The moving front plate of a router's vertical slide carries a 10 kg spindle and passes on 1,100 N of thrust, 3.5 kN if the tool jams, and 500 N of side load. From its centre and the plane of the guide blocks' tops, it rests on four blocks, 48 mm wide and 84 mm long, centred 42 mm up and down and 55.5 mm either side, each with M6 threads 8 mm deep on a 35 mm square; the nut housing's front, 50 mm wide and 40 mm high, lies 3 mm behind that plane with a 14.05 × 2.5 mm keyway across its middle and M5 threads at 12 mm up and down, 20 mm either side, and the nut's flange continues level with it up to 30 mm. At the bottom of the stroke a fixed catch, 11 mm across, stands on the centre line with its top edge 68 mm below centre, and reaches 3 mm in front of that plane: the plate must stay clear of it there, but be caught by it if the nut housing is unscrewed. Spindle clamps need M8 threads at 25 mm pitch, and side fittings need M6 holes. It may be 225 mm wide and reach 22 mm forward; 150 a year, as light as practical.

Blocks and nut housing meet the same side, so their seats, the rib and its key are finished in one set-up. The plate is 6061-T6, milled and anodised.

It is 200 mm wide and 146 mm high. It is 15 mm thick over the blocks, which leaves 8.5 mm under the sunk M6 heads, and 9 mm in the wings, which carry only side fittings. Their holes are 91 mm from centre, outside the blocks.

A rib 3 mm high reaches back to the housing. It is 62.5 mm wide in a 63 mm gap: it bears on the blocks of one rail and leaves 0.5 mm to the others, so the rails aren't forced apart. A key on it, 14 mm wide and 2 mm high, takes the thrust. The rib is cut back 1 mm over the nut's flange. It ends 67 mm below centre, 1 mm above the catch; only the front 9 mm of the plate runs on, 3 mm in front of the catch.

Three columns of five M8 threads take the spindle clamp. The threads go through, so clamp screws must stay within the 15 mm: blocks, nut housing and nut lie behind.

CAD program (FreeCAD, mm):

```python
"""Tool plate. The origin is the middle of the face that lies on the blocks; X points up, Y across and Z forward, to the spindle."""

import FreeCAD as App
import Part
from FreeCAD import Vector

SIDES = (-1, 1)
CLEAR = {3: 3.4, 5: 5.5, 6: 6.6}
CBORE = {3: 6, 5: 10, 6: 11}
EDGE = 0.5  # chamfer round the front face and on the key
RAIL_Y = 55.5
BLOCK_L = 84
BLOCK_W = 48
BLOCK_H = 40
BLOCK_HOLES = 35
PAD_H = 17.5
SEAT_H = 9.5
AXIS_H = 25
HOUSING_H = 40
HOUSING_HOLES = (24, 40)
TOOL_W, TOOL_L, TOOL_T, WING_T = 200, 146, 15, 9
TOOL_TOP_W, TOOL_SLOPE, TOOL_CORNER = 124, 20, 4
LAND_W, LAND_L, LAND_CORNER = 159, 134, 3
LAND_CHAMFER = (4, 7.5)  # along and across, as the wings slope
RIB_FLOAT = 0.5  # the blocks of one rail bear on the rib, those of the other float
KEY_W = 14
KEY_H = 2
RELIEF_AT, RELIEF_W, RELIEF_H = 28, 18, 1  # the rib clears the nut's flange
WING_HOLES = [(x, s * 91) for x in (-62, 22) for s in SIDES]
TOOL_ROWS, TOOL_ROW_PITCH = 5, 25  # M8 holes for the spindle clamp
TOOL_SINK = {5: 7.5, 6: 6.5}
AXIS = SEAT_H + AXIS_H
BLOCK_TOP = PAD_H + BLOCK_H
RIB_H = BLOCK_TOP - AXIS - HOUSING_H / 2
RIB_Y = (-RAIL_Y + BLOCK_W / 2 + RIB_FLOAT, RAIL_Y - BLOCK_W / 2)
BLOCK_SCREWS = [(i * BLOCK_L / 2 + j * BLOCK_HOLES / 2, s * RAIL_Y + t * BLOCK_HOLES / 2) for s in SIDES for t in SIDES for i in SIDES for j in SIDES]
HOUSING_SCREWS = [(i * HOUSING_HOLES[0] / 2, s * HOUSING_HOLES[1] / 2) for i in SIDES for s in SIDES]
TOOL_TAPPED = [((k - (TOOL_ROWS - 1) / 2) * TOOL_ROW_PITCH, y) for y in (-RAIL_Y, 0, RAIL_Y) for k in range(TOOL_ROWS)]


def both_sides(half):
    """An outline from its half on the -Y side."""
    return [*half, *[(x, -y, *r) for x, y, *r in reversed(half)]]


def tool_outline():
    x, y = TOOL_L / 2, TOOL_W / 2
    return both_sides([(-x, -y, TOOL_CORNER), (x - TOOL_SLOPE, -y, TOOL_CORNER), (x, -TOOL_TOP_W / 2)])


def land_outline():
    x, y = LAND_L / 2, LAND_W / 2
    return both_sides([(-x, -y, LAND_CORNER), (x - LAND_CHAMFER[0], -y), (x, -y + LAND_CHAMFER[1])])


def prism_of(corners, z, height):
    """The prism on an outline, from z up, with its corners rounded."""
    points = [Vector(c[0], c[1], z) for c in corners]
    prism = Part.Face(Part.makePolygon(points + points[:1])).extrude(Vector(0, 0, height))
    for x, y, *radius in corners:
        if radius:
            middle = Vector(x, y, z + height / 2)
            prism = prism.makeFillet(radius[0], [e for e in prism.Edges if e.CenterOfMass.distanceToPoint(middle) < 0.001])
    return prism


def hole(x, y, radius):
    """A drill right through the plate."""
    bottom = -RIB_H - KEY_H
    return Part.makeCylinder(radius, TOOL_T - bottom, Vector(x, y, bottom))


rib_width = RIB_Y[1] - RIB_Y[0]

wings = prism_of(tool_outline(), TOOL_T - WING_T, WING_T)
wings = wings.makeChamfer(EDGE, [e for e in wings.Edges if e.CenterOfMass.z > TOOL_T - 0.001])
land = prism_of(land_outline(), 0, TOOL_T - WING_T)

# the rib carries the nut housing
rib = Part.makeBox(LAND_L, rib_width, RIB_H, Vector(-LAND_L / 2, RIB_Y[0], -RIB_H))
relief = Part.makeBox(RELIEF_W, rib_width, RELIEF_H, Vector(RELIEF_AT - RELIEF_W / 2, RIB_Y[0], -RIB_H))
rib = rib.cut(relief)

key = Part.makeBox(KEY_W, rib_width, KEY_H, Vector(-KEY_W / 2, RIB_Y[0], -RIB_H - KEY_H))
key_edges = [
    e for e in key.Edges
    if e.CenterOfMass.z < -RIB_H - KEY_H + 0.001 and abs(e.CenterOfMass.x) > KEY_W / 2 - 0.001
]
key = key.makeChamfer(EDGE, key_edges)

plate = wings.multiFuse([land, rib, key]).removeSplitter()

holes = []
for d, spots in ((6, BLOCK_SCREWS), (5, HOUSING_SCREWS)):
    for x, y in spots:
        holes.append(hole(x, y, CLEAR[d] / 2))
        holes.append(Part.makeCylinder(CBORE[d] / 2, TOOL_SINK[d], Vector(x, y, TOOL_T - TOOL_SINK[d])))
for x, y in WING_HOLES:
    holes.append(hole(x, y, CLEAR[6] / 2))
for x, y in TOOL_TAPPED:  # M8 through
    holes.append(hole(x, y, 8 / 2))

result = plate.cut(holes).removeSplitter()
Part.show(result)
```
